When a bath of the slide stainer stands idle, a loose lid slows evaporation and keeps drips out. It is put on only when no rack is in the bath, and taken off with one hand, often in wet gloves.

From the middle of the bath's rim: the rim is 132.4 x 49.4 mm outside and 129.6 x 46.6 mm inside. Each end has a V notch, 5 mm deep and 12 mm wide at the top. Rinse baths also lack 75 mm of one long side's rim. Liquid can stand as high as 10 mm below the rim. The bath's wire handle lies folded along one long side, 26.6 mm from the middle, and the lid must lift out past it. The next bath is 56 mm away.

Its own weight is the only load. It meets xylene, alcohols, dyes and water. With nine in each machine, we need 3,600 a year.

Nothing has to clamp or seal, so the lid is a 2 mm plate, 133 x 50 mm, that lies on the rim. It passes the folded handle with 1.6 mm to spare. A skirt 3 mm deep drops inside the rim with 0.8 mm of play all round and keeps it in place. The lowest 2 mm of each notch stay open, which a lid that only slows evaporation can allow.

For the grip, two wells 8 mm deep are sunk side by side. Finger and thumb go in and pinch the web between them. The wells' undersides are 8 mm below the rim, 2 mm above the highest liquid.

Acetal stands the solvents, and 3,600 a year carry a mould. It opens straight up and down: the skirt has 2 degrees of draft and the wells 5. Acetal is sensitive to notches, so the skirt's inner root has a 0.5 mm radius, the wells' roots 1 mm and their mouths 3 mm.

The part in CadQuery (millimetres):

```python
"""Lid."""

import cadquery as cq

TROUGH_LONG = 133
TROUGH_WIDE = 50
TROUGH_WALL = 2
ROOT_R = TROUGH_WALL / 2


def drafted(long, wide, r, z, amount, taper, rounded=0):
    """A tapered block with round corners, and if asked a rounded lower edge."""
    sketch = cq.Sketch().rect(long, wide).vertices().fillet(r)
    form = (
        cq.Workplane("XY", origin=(0, 0, z))
        .placeSketch(sketch)
        .extrude(amount, taper=taper)
    )
    return form.faces("<Z").edges().fillet(rounded) if rounded else form


def edges_within(x, y, z):
    """Selects the edges at height z that lie within x and y of the middle."""
    return cq.selectors.BoxSelector(
        (-x, -y, z - 0.1), (x, y, z + 0.1), boundingbox=True
    )


wells = [(-17, 0, 0), (17, 0, 0)]

piece = (
    drafted(TROUGH_LONG, TROUGH_WIDE, 5, 0, 2, 1)
    .union(drafted(TROUGH_LONG - 5, TROUGH_WIDE - 5, 3, 0, -3, 2))
    .cut(drafted(TROUGH_LONG - 8, TROUGH_WIDE - 8, 1.5, 0, -3, -2))
)
piece = piece.edges(
    edges_within(TROUGH_LONG / 2 - 1.5, TROUGH_WIDE / 2 - 1.5, 0)
).fillet(ROOT_R / 2)

outside = drafted(28, 30, 10, 0, -8, 5, rounded=3)
for centre in wells:
    piece = piece.union(outside.translate(centre))
piece = piece.edges(edges_within(32, 16, 0)).fillet(ROOT_R)

inside = drafted(24.5, 26.5, 8, 2, -8, 5, rounded=1.5)
for centre in wells:
    piece = piece.cut(inside.translate(centre))
piece = piece.edges(edges_within(32, 16, 2)).fillet(ROOT_R + TROUGH_WALL)

result = piece
```
